A climbing step on a test seat is a bent 25 x 4 mm steel tube that needs a base to fix it to the seat's 45 x 45 mm aluminium post, which has a 10.2 mm slot up its outer face. The tube lies upright against the base and is straight for 47 mm below its upper end; the post's slot is free from 60 mm above that end downward. A foot puts 1.2 kN on the step 232 mm forward of the tube's axis and 136 mm outward, indoors, and four bases are used each year.

The forward offset tries to turn the base on the post with 1.2 kN · 232 mm = 278 N m. Screws in a slot resist that poorly, since slot nuts have play. A 10 mm dowel pressed into the back of the flat therefore runs in the slot. It is 82 mm from the upper screw and takes 3.4 kN, or about 750 N on each millimetre of the slot's 4.5 mm lip. A round dowel meets that flat wall along a line, so it beds in: at about 600 N/mm², three times the aluminium's yield, the mark is 1.3 mm wide and 0.04 mm deep, which is less than the dowel's play in the slot.

Two M8 screws sit 15 and 45 mm above the tube's end, where a key can reach them. The outward load pulls the upper one with only 1.4 kN.

The flat is 105 mm of 30 x 8 bright bar. It reaches 47.5 mm below the tube's end, so the whole straight part can be welded along both sides. S355 welds well to the tube. Sawing, drilling and reaming the dowel's hole finish the piece before welding, and the step is powder coated as one.

The part in CadQuery (millimetres):

```python
"""Peg flat. The origin is the middle of its back, on the post; x runs up the post and z outward. The tube's upper end is at x = -5."""

import cadquery as cq

CLEAR = {4: 4.5, 5: 5.5, 6: 6.6, 8: 9, 10: 11, 12: 13.5}

PIN_TIGHT = 9.97
PEG_FLAT = (105, 30, 8)
PEG_SCREWS = (10, 40)
PEG_KEY = -42

result = (
    cq.Workplane("XY")
    .box(*PEG_FLAT, centered=(True, True, False))
    .faces(">Z")
    .workplane(origin=(0, 0, 0))
    .pushPoints([(x, 0) for x in PEG_SCREWS])
    .hole(CLEAR[8])
    .faces(">Z")
    .workplane(origin=(0, 0, 0))
    .pushPoints([(PEG_KEY, 0)])
    .hole(PIN_TIGHT)
)
```
